This is the front body of a fibre plug that enters an LC port (IEC 61754-20), stays there under a 56 N rearward pull and comes free when a finger piece presses down 13 mm behind its front and 6.3 mm above its axis. Measured from that front, the port asks for a frame 4.42 to 4.52 mm square, a 3.1 mm nose bore and a catch at 8.6 mm on ledges that start 3.5 mm above the axis; inside, a sprung 2.8 mm hexagon flange with a 90 degree cone, 1.8 mm across at 3.4 mm, must rest without turning, and from behind comes a 3.3 mm square nose, reaching forward to 6.5 mm, with a 1.7 mm key on top and side barbs 1.8 mm high from 8.3 to 9.5 mm. We need 1,000,000 a year, flame-retardant, for 500 matings in ordinary room humidity.

The hard part is one latch that bends for release and still props 56 N. I mould it in one piece with the frame, in flame-retardant PA6, which fills socket walls of about 0.5 mm and stays tough.

The leaf is 0.75 mm thick, 4.1 mm long and 3.3 mm wide. A swing of 16 degrees sinks the ears by 0.9 mm at a mean strain of 2.6%; the pull puts 56 / (3.3 × 0.75) = 23 MPa along it. The ears are 1.0 mm thick, because they bear on the ledges over a small area. A narrower arm runs back and up to the finger piece.

Inside, a cone centres the flange and a 2.95 mm hexagon keys it. The square socket has a 1.8 mm slit in its roof, which lets the walls spread over the barbs and then takes the key. Side windows catch the barbs and open toward the mould's halves. The gate sits in a 0.4 mm deep pocket, so its stub can't rub on the port.

The part in FreeCAD (millimetres):

```python
"""LC housing."""

import FreeCAD as App
import Part
from FreeCAD import Vector
from math import cos, radians, sin, tan

DRAFT, EDGE, SLIT_R = 0.5, 0.2, 0.7
FLATS = 30  # turns two flats of a hexagon toward a plug's sides
LC_FRAME, LC_FRAME_R, LC_FRAME_L = 4.47, 0.4, 12.1
LC_NOSE_BORE = 3.1
LC_NOSE_DEPTH = 3.1
LC_CATCH = 8.6
LC_ROOT_W, LC_ARM_W, LC_EARS_W = 3.3, 2.3, 4.3
LC_ROOT_FROM, LC_ROOT_TOP = 1.6, 3.4
LEAF_FROM, LEAF_ANGLE, LEAF_L, LEAF_T = 3.2, 8, 4.1, 0.75
LATCH_AT = (7.4, 3.5)
LATCH_ANGLE = 15
LATCH_L = 6.5
LATCH_T = 1.5
LATCH_END_T = 1.15
EAR_T, EAR_LEAD = 1.0, 1.0  # the ears are thicker than the leaf, to bear a pull on the cord, and ramp up from its top
LC_WINDOW_Z, LC_WINDOW_L, LC_WINDOW_H = 8.9, 1.2, 1.9
LC_DIMPLE_Z, LC_DIMPLE_D, LC_DIMPLE_DEPTH = 5.1, 1.2, 0.1
LC_GATE_AT, LC_GATE_D, LC_GATE_DEPTH = (-1.2, 3.8), 1.2, 0.4  # (y, z) of a pocket that keeps the gate's stub off the port's wall
LC_THROAT = 1.7
LC_POCKET = 3.4
LC_POCKET_R = 0.15
LC_POCKET_FROM = 5.2
LC_SLIT = 1.8
LC_SEAT = 3.4
LC_HEX = 2.8
LC_CONE_D = 1.8
FLANGE_FLOAT = 0.15

X, Y, Z = Vector(1, 0, 0), Vector(0, 1, 0), Vector(0, 0, 1)


def flare(length):
    """What the draft adds to a width over this length."""
    return 2 * length * tan(radians(DRAFT))


def face(points):
    return Part.Face(Part.makePolygon(points + points[:1]))


def edges_along(shape, axis):
    return [e for e in shape.Edges if abs(e.tangentAt(e.FirstParameter).dot(axis)) > 0.9999]


def core(*outline):
    """A round solid that is closed at both ends."""
    points = [(0, outline[0][1]), *[(d / 2, z) for d, z in outline], (0, outline[-1][1])]
    return face([Vector(x, 0, z) for x, z in points]).revolve(Vector(), Z, 360)


def hexagon(flats, start, end):
    radius = flats / cos(radians(30)) / 2
    angles = [radians(FLATS + 60 * i) for i in range(6)]
    return face([Vector(radius * cos(a), radius * sin(a), start) for a in angles]).extrude(Z * (end - start))


def plate(outline, width, at=(0, 0), angle=0):
    """A solid centred on X, from its outline in Z and Y, which is tilted from Z toward Y."""
    solid = face([Vector(-width / 2, y, z) for z, y in outline]).extrude(X * width)
    solid.rotate(Vector(), -X, angle)
    solid.translate(Vector(0, at[1], at[0]))
    return solid


def slit(width, start, end):
    """It widens by the draft, and its closed end is rounded so that it doesn't tear."""
    front, rear = width / 2, (width + flare(end - start)) / 2
    outline = [(start, -front), (end, -rear), (end, rear), (start, front)]
    solid = face([Vector(x, 0, z) for z, x in outline]).extrude(Y * (LC_FRAME / 2))
    corners = [e for e in edges_along(solid, Y) if e.CenterOfMass.z < (start + end) / 2]
    return solid.makeFillet(SLIT_R, corners)


def rounded_square(side, radius, z):
    flat = side / 2 - radius
    edges = []
    for angle in (0, 90, 180, 270):
        line = Part.makeLine(Vector(side / 2, -flat, z), Vector(side / 2, flat, z))
        corner = Part.makeCircle(radius, Vector(flat, flat, z), Z, 0, 90)
        edges += [edge.rotated(Vector(), Z, angle) for edge in (line, corner)]
    return Part.Wire(edges)


def lc_nose_room():
    return core((LC_NOSE_BORE + flare(LC_NOSE_DEPTH), 0), (LC_NOSE_BORE, LC_NOSE_DEPTH), (LC_THROAT, LC_NOSE_DEPTH), (LC_THROAT, LC_SEAT - (LC_CONE_D - LC_THROAT) / 2))


def lc_socket(start, end):
    """The square socket with the slit in its roof, which lets it spread over the barbs."""
    sections = []
    for z in (start, end):
        side = LC_POCKET + flare(z - LC_POCKET_FROM)
        sections.append(rounded_square(side, LC_POCKET_R, z))
    socket = Part.makeLoft(sections, True)
    return socket.fuse(slit(LC_SLIT, start, end))


def lc_pocket_room():
    cone = [(d, LC_SEAT + (d - LC_CONE_D) / 2) for d in (LC_THROAT, LC_POCKET)]
    return (
        hexagon(LC_HEX + FLANGE_FLOAT, 0, LC_POCKET_FROM)  # it keys the flange, and ends in a cone that centres it
        .common(core(*cone, (LC_POCKET, LC_POCKET_FROM)))
        .fuse(lc_socket(LC_POCKET_FROM, LC_FRAME_L))
    )


def leaf_plate(outline, width):
    """Along the leaf's top, from its root."""
    return plate(outline, width, (LEAF_FROM, LC_ROOT_TOP), LEAF_ANGLE)


def to_catch(height):
    """How far along the leaf the catch is, at this height over the leaf's top."""
    angle = radians(LEAF_ANGLE)
    return (LC_CATCH - LEAF_FROM + height * sin(angle)) / cos(angle)


top, under = (EAR_T - LEAF_T) / 2, -(EAR_T + LEAF_T) / 2

frame = Part.makeBox(LC_FRAME, LC_FRAME, LC_FRAME_L, Vector(-LC_FRAME / 2, -LC_FRAME / 2, 0))
frame = frame.makeFillet(LC_FRAME_R, edges_along(frame, Z))

# root and spring leaf of the latch, which is also the strut from root to ears
leaf = leaf_plate([(-EDGE, -LEAF_T), (LEAF_L + 1, -LEAF_T), (LEAF_L + 1, 0), (-EDGE, 0)], LC_ROOT_W)
root = plate(
    [
        (LC_ROOT_FROM, LC_FRAME / 2),
        (LEAF_FROM, LC_FRAME / 2),
        (LEAF_FROM, LC_ROOT_TOP),
        (LC_ROOT_FROM + 2 * EDGE, LC_ROOT_TOP),
        (LC_ROOT_FROM, LC_ROOT_TOP - 2 * EDGE),
    ],
    LC_ROOT_W,
)
root = root.fuse(leaf).removeSplitter()
corner = Vector(0, LC_ROOT_TOP - LEAF_T, LEAF_FROM)
root = root.makeFillet(2 * EDGE, [min(edges_along(root, X), key=lambda e: e.CenterOfMass.distanceToPoint(corner))])

# ears, with a lead-in, cut square at the catch
ears = leaf_plate(
    [(LEAF_L, under), (to_catch(under), under), (to_catch(top), top), (LEAF_L + EAR_LEAD, top), (LEAF_L, 0)],
    LC_EARS_W,
)

# arm
arm = plate(
    [(0, 0), (LATCH_L, 0), (LATCH_L + EDGE, EDGE), (LATCH_L + EDGE, LATCH_END_T), (1.1, LATCH_T), (0, 2 * EDGE)],
    LC_ARM_W,
    LATCH_AT,
    LATCH_ANGLE,
)

window = Part.makeBox(
    LC_FRAME,
    LC_WINDOW_H,
    LC_WINDOW_L,
    Vector(-LC_FRAME / 2, -LC_WINDOW_H / 2, LC_WINDOW_Z - LC_WINDOW_L / 2),
)
window = window.makeFillet(EDGE, edges_along(window, X))

housing = (
    frame.fuse(root)
    .fuse(ears)
    .fuse(arm)
    .cut(lc_nose_room())
    .cut(lc_pocket_room())
    .cut(window)
)
for side in (1, -1):
    dimple = Part.makeCylinder(LC_DIMPLE_D / 2, LC_DIMPLE_DEPTH, Vector(side * LC_FRAME / 2, 0, LC_DIMPLE_Z), X * -side)
    housing = housing.cut(dimple)
gate = Part.makeCylinder(LC_GATE_D / 2, LC_GATE_DEPTH, Vector(LC_FRAME / 2, *LC_GATE_AT), -X)

result = housing.cut(gate).removeSplitter()
Part.show(result)
```
